A hydraulic cylinder helps a robot's shoulder motor to carry the arm. This is its pressure tube.

- Bore 70 mm, for a piston 40 mm long with a rubber seal and a guide ring.
- Working stroke 241 mm. Leave at least 20 mm beyond it at each end.
- Both ends sit in end blocks, in round seats 85 mm across and 5 mm deep. Four tie rods outside pull the blocks together.
- At the oil end, an O-ring with a 75.5 mm middle diameter and a 2.5 mm cord seals against the tube's end face.
- Pressure: 70 to 126 bar in normal work, 160 bar in fast moves.
- The piston is pushed in from one end, with its seal fitted.
- 10 a year.

Pressure fixes the wall. The end seats allow 85 mm outside, so the tube is 84.86 mm with a 70 mm bore, a wall of 7.4 mm. At 160 bar the inner surface sees 16 × (42.4² + 35²) / (42.4² − 35²) = 84 MPa, a quarter of S355's yield.

Stroke and piston take 281 mm. A length of 345 mm leaves 64 mm to share between the two ends.

Drawn cylinder tube already has nearly the right bore, so inside it needs only chamfering and honing. Its outside can be some tenths of a millimetre off, too much for the seats, so the tube is bought 90 mm outside, turned to 84.86 mm and faced. The tie rods hold the ends, so there are no threads or welds to distort the bore.

Each end of the bore opens to 72.6 mm over its last 4 mm. This taper squeezes the piston's seal gently as it enters. The flat face left outside it is still wide enough for the O-ring.

The model, in CadQuery:

```python
"""Balancer barrel."""

import cadquery as cq

SLIP = 0.04
MILLED = 0.1                                    # more play for a spigot whose seat is too wide for the boring head
BARREL_D = 85
BARREL_BORE = 70
BARREL_X = (70, 415)
LEAD_IN = 0.5

z0, z1 = BARREL_X
outer = (BARREL_D - SLIP - MILLED) / 2
inner = BARREL_BORE / 2
mouth = (BARREL_BORE + 1.6) / 2

result = (
    cq.Workplane("XZ")
    .polyline([
        (outer - LEAD_IN, z0),
        (outer, z0 + LEAD_IN),
        (outer, z1 - LEAD_IN),
        (outer - LEAD_IN, z1),
        (mouth + LEAD_IN, z1),
        (mouth, z1 - LEAD_IN),
        (inner, z1 - 4),
        (inner, z0 + 4),
        (mouth, z0 + LEAD_IN),
        (mouth + LEAD_IN, z0),
    ])
    .close()
    .revolve(360, (0, 0, 0), (0, 1, 0))
)
```
